- The foot joins a robot's camera post to its deck.
- Datum: the post's axis, with x toward the tail.
- The post is a 50 mm square aluminium tube with 2 mm walls. A 5 mm thick gusset runs from its rear face to x = 85, on the centre line.
- The deck is 5 mm thick. Its M5 threads lie at x = -42 and 84, 22 mm to each side.
- Wires rise through a 36 mm hole in the deck, on the axis.
- Room on the deck: x from -54 (the hatch lid) to 125, and 34 mm to each side.
- Load: post and head at 5 g, in any level direction, make 32 Nm at the deck.
- Outdoors, in rain. The post must come off for repair.
- Quantity: 100 a year.

The post has to come off, so tube and gusset are welded to a plate and the plate is screwed down. It is laser-cut from 8 mm 6061, with the four 5.5 mm screw holes drilled.

The plate is 144 x 62 mm, centred 21 mm behind the post. The lid is close in front, so the length goes to the rear, where the gusset stiffens it. The front edge ends at x = -51, 3 mm from the lid. The 9 mm corners are concentric with the screws.

Sideways, the foot tips over an edge 53 mm from the far pair of screws: 32,000 / 53 / 2 = 302 N each. Lengthwise, the rear pair pulls with 237 N, 59 mm from the tube: 21 MPa in the plate, even without the gusset.

A 36 mm hole passes the wires and lies inside the tube's 46 mm bore. It opens into the hull, and the screw threads go right through the deck. To keep rain out, the tube is welded all round, the plate is bedded in flange sealant and the screws get medium thread locker. Both still come apart with hand tools.

The model, in build123d:

```python
"""Mast foot."""

from build123d import *

CLEAR = {2: 2.4, 3: 3.4, 4: 4.5, 5: 5.5, 6: 6.6, 8: 9}
MAST_WAY = 36
MAST_FOOT = (144, 62, 8)
MAST_FOOT_X = 21
MAST_BOLTS = [(MAST_FOOT_X + u, v) for u in (-63, 63) for v in (-22, 22)]
Z = Vector(0, 0, 1)
STANDING = (Align.CENTER, Align.CENTER, Align.MIN)


def facing(point, out, across=None):
    """A place at the point, with its z along out and its x along across."""
    return Plane(origin=point, x_dir=across, z_dir=out).location


def drill(points, way, d, depth, lead=0):
    """Holes in the piece that is being built, with a lead-in chamfer if asked."""
    with Locations([facing(point, way) for point in points]):
        Cylinder(d / 2, depth, align=STANDING, mode=Mode.SUBTRACT)
        if lead:
            Cone(d / 2 + lead, d / 2, lead, align=STANDING, mode=Mode.SUBTRACT)


with BuildPart() as foot:
    with BuildSketch():
        with Locations((MAST_FOOT_X, 0)):
            RectangleRounded(*MAST_FOOT[:2], 9)
        Circle(MAST_WAY / 2, mode=Mode.SUBTRACT)
    extrude(amount=MAST_FOOT[2])
    drill([(u, v, 0) for u, v in MAST_BOLTS], Z, CLEAR[5], MAST_FOOT[2])

result = foot.part
```
